A client leans with up to 300 N on the chest cushion of a massage chair, and this is its soft core. It is glued to a flat board of 300 x 212 mm with corners of about 60 mm radius and slightly bowed ends, and should cover the board right to its edge. The flanges of four T-nuts, 19 mm across and 1.3 mm high, stand on the board under the foam. Over it goes a 0.8 mm leathercloth cover, sewn from a side band and a top panel; their seam runs all round, about 30 mm above the board, and must lie flat. The cushion is leaned on for hours each day, in clothes, indoors, and must have no hard edge at the ribs. The shop needs 3,000 a year.

300 N over some 60,000 mm² is about 5 kPa on average, which calls for a soft but resilient core. I use polyurethane foam of 45 kg/m³, 44 mm thick at the middle. Whether a heavy client feels the board is to be tested.

The foam is made in a closed mould. A block cut to shape would need hand trimming for the curved top, and at 3,000 a year the mould saves that work.

The flat underside matches the board, and the soft foam gives way over the 1.3 mm flanges of the T-nuts. The sides rise straight to the seam, where the outline steps in by 2 mm over a small bevel. That step gives the seam a place to lie and keeps the panel's edge straight. Above it the shoulder is rounded to about 9 mm, and the top rises another 5 mm over the outer 33 mm, so the ribs meet a crown and the cover stays taut.

The part in CadQuery (millimetres):

```python
"""Chest foam. z = 0 is the underside of the covered pad; the foam starts on top of the board, at z = 10.3."""

from math import cos, radians, sin
import cadquery as cq

CHEST = ((500, 6), (61, 84), (175, 0), (61, 84))
CHEST_EDGE = (55, 42, 10, 7, 34)
CROWN, SEAM_IN, SEAM_BEVEL = 5, 2, 3  # the top panel is sewn a little inside the side band
CLOTH = 0.8
BACKING = 0.5
BOARD = 9
BOARD_AT = CLOTH + BACKING


def outline(rows, inset, z):
    (front, lean), (corner, turn), (side, _), _ = rows
    # centres of the two upper corner arcs
    near = (front - corner) * cos(radians(lean)) - front
    far = near - side
    height = (front - corner) * sin(radians(lean))

    def on_corner(x, angle):
        r = corner - inset
        return (x + r * cos(radians(angle)), height + r * sin(radians(angle)))

    def below(point):
        return (point[0], -point[1])

    a, b, c = [on_corner(near, angle) for angle in (lean, lean + turn / 2, lean + turn)]
    d, e, f = [on_corner(far, angle) for angle in (90, 90 + turn / 2, 90 + turn)]
    return (
        cq.Workplane("XY", origin=(0, 0, z))
        .moveTo(*a)
        .threePointArc(b, c)
        .lineTo(*d)
        .threePointArc(e, f)
        .threePointArc((near + far + inset, 0), below(f))
        .threePointArc(below(e), below(d))
        .lineTo(*below(c))
        .threePointArc(below(b), below(a))
        .threePointArc((-inset, 0), a)
        .close()
    )


def cushion(rows, edge, inset, floor):
    """A pad's body above floor, inset under its skin. The crease where band and top meet is the seam."""
    thick, seam, shoulder, _, slope = edge
    band = (
        outline(rows, inset, floor)
        .extrude(seam - inset - floor)
        .faces(">Z")
        .edges()
        .chamfer(SEAM_BEVEL - 2 * inset * (1 - cos(radians(45))))
    )
    # the crown drops CROWN down the side over a long slope across the top
    pad = (
        outline(rows, inset + SEAM_IN, floor)
        .extrude(thick - inset - floor)
        .faces(">Z")
        .edges()
        .chamfer(CROWN, slope - inset)
    )
    pad = pad.faces(">Z").edges().fillet(2 * slope)
    pad = (
        pad.edges()
        .filter(lambda e: abs(e.Center().z - (thick - inset - CROWN)) < 0.1)
        .fillet(shoulder - inset)
    )
    return pad.union(band)


result = cushion(CHEST, CHEST_EDGE, CLOTH, BOARD_AT + BOARD)
```
